Turned by a handwheel, this nut moves a screw that cannot rotate, and so shifts a jammed or airless valve.

Distances run outward from the housing's end face.
- Screw: Tr24x5 left hand, stainless steel. At the inner end of its travel its full thread reaches only 23.8 mm.
- Thrust bearings, 35 x 52 mm: one stack from 0 to 4 mm, another from 9 to 13 mm. The nut is held axially between them and must turn freely.
- Retainer: bore 35.04 mm from 14 to 21 mm; grease stays in, water out.
- Wheel hub: bore 35 mm from 22 to 32.5 mm, with a shoulder there. A 10 mm key, 6 mm high, sits in it, the hub's keyway floor being 20 mm from the axis. An M6 set screw bears 27.5 mm out, 135° round from the key.
- Load: 7.6 kN either way and 16 Nm at worst, a few times a year.

A slow, loaded thread on stainless steel wants bronze, so the nut is turned from CuSn12 bar.

A 50 mm flange between the bearings takes thrust both ways. It is 4.85 mm thick in a 5 mm gap, which leaves 0.15 mm to turn freely. The body is 34.95 mm, to run in the retainer and enter the hub. A short sleeve on the inner side centres the first bearing and stops 0.3 mm from the housing.

The thread runs the full 32.2 mm, less 2 mm chamfers at both ends that leave no thin feather. With the screw fully in, 4.3 turns still bear: 7,600 / (4.3 × π × 21.5 × 2.5) = 10.5 MPa.

The key's seat lies 13.8 mm from the axis, which still leaves 1.55 mm over the thread's root; a deeper seat would soon break through. An O-ring groove falls inside the retainer's bore. A dimple 1.5 mm deep takes the set screw, so the wheel cannot slide off.

The part in CadQuery (millimetres):

```python
"""Drive nut.

Z runs outward from the flange's inner face, which lies 4 mm out from the housing's end face.
NUT_END and the places named _X are measured from the middle of the actuator; NOSE_X is the housing's end face.
"""

import math
import cadquery as cq

WALL_X = 97
NOSE_X = 184
JACK_D = 24
JACK_LEAD = 5
JACK_TIP = 1.8
JACK_START = -2.5
JACK_TRAVEL = 41
JACK_CHAMFER = 2  # the threads of screw and nut are chamfered to their roots at both ends
JACK_X = WALL_X + JACK_TRAVEL
NUT_D, NUT_FLANGE, NUT_END, NUT_SEAL_X, WHEEL_KEY = 35, 5, 216.5, 201, (10, 6)  # low key for a hollow shaft, DIN 6885-3
RACE_T = 1
CAGE_T = 2
WHEEL_X = 206
WHEEL_TURN = 6


def turned(profile):
    """Revolves corners (radius, height) about Z."""
    return cq.Workplane("XZ").polyline(profile).close().revolve(360, (0, 0, 0), (0, 1, 0))


def groove(radius, floor, z, width):
    return [(radius, z), (floor, z), (floor, z + width), (radius, z + width)]


def trapezoidal(body, root, crest, first, last):
    """Cuts the left-hand groove of Tr24x5; its middle passes +X at the height first."""
    half = JACK_TIP / 2 + abs(crest - root) * math.tan(math.radians(15))
    section = [(root, -JACK_TIP / 2), (root, JACK_TIP / 2), (crest, half), (crest, -half)]
    helix = cq.Wire.makeHelix(JACK_LEAD, JACK_LEAD, root, lefthand=True)
    turn = cq.Workplane("XZ").polyline(section).close().sweep(helix, isFrenet=True)
    for k in range(math.ceil((last - first) / JACK_LEAD)):
        body = body.cut(turn.translate((0, 0, first + k * JACK_LEAD)))
    return body


THRUST_T = CAGE_T + 2 * RACE_T
NUT_X = NOSE_X + THRUST_T
NUT_R, NUT_L, NUT_PILOT, KEY_SEAT = NUT_D / 2 - 0.025, NUT_END - NUT_X, THRUST_T - 0.3, NUT_D / 2 - 3.7
NUT_THRUST = NUT_FLANGE - 0.15
NUT_CORE, NUT_ROOT = JACK_D - JACK_LEAD, JACK_D + 0.5
NUT_START = (JACK_X + JACK_START + JACK_LEAD * (0.5 - WHEEL_TURN / 360) - NUT_X) % JACK_LEAD - 3 * JACK_LEAD
NUT_PROFILE = [(NUT_R - 0.2, -NUT_PILOT), (NUT_R, 0.2 - NUT_PILOT), (NUT_R, 0), (25, 0), (25, NUT_THRUST), (NUT_R, NUT_THRUST), (NUT_R, NUT_L - 0.6), (NUT_R - 0.6, NUT_L)]
NUT_BORE = [(NUT_ROOT / 2 + 0.25, -NUT_PILOT), (NUT_CORE / 2, JACK_CHAMFER - NUT_PILOT), (NUT_CORE / 2, NUT_L - JACK_CHAMFER), (NUT_ROOT / 2 + 0.25, NUT_L)]
NUT_SEAL = (NUT_R, NUT_D / 2 - 1.2, NUT_SEAL_X - NUT_X, 2)
KEY_CORNER, KEY_START = 2, WHEEL_X - NUT_X - 1.7
GRUB_ANGLE, GRUB_Z, GRUB_SINK = -45, 5.5, 1.5
GRUB_R = 6.1 / 2

key_seat = (
    cq.Workplane("ZX", origin=(0, KEY_SEAT, KEY_START))
    .box(NUT_L + 1 - KEY_START, WHEEL_KEY[0], NUT_R, centered=(False, True, False))
    .edges("|Y").edges("<Z").fillet(KEY_CORNER)
)

# drilled inwards from the nut's surface, with the drill point
grub_seat = (
    cq.Workplane("XZ", origin=(0, 0, WHEEL_X - NUT_X + GRUB_Z))
    .polyline([(NUT_R, 0), (NUT_R, GRUB_R), (NUT_R - GRUB_SINK, GRUB_R), (NUT_R - GRUB_SINK - 0.6 * GRUB_R, 0)])
    .close()
    .revolve(360, (0, 0, 0), (1, 0, 0))
    .rotate((0, 0, 0), (0, 0, 1), GRUB_ANGLE)
)

drive_nut = turned(NUT_PROFILE + NUT_BORE[::-1])
drive_nut = trapezoidal(drive_nut, NUT_ROOT / 2, NUT_CORE / 2 - 0.3, NUT_START, NUT_L + 2)
drive_nut = drive_nut.cut(turned(groove(*NUT_SEAL))).cut(key_seat).cut(grub_seat)

result = drive_nut
```
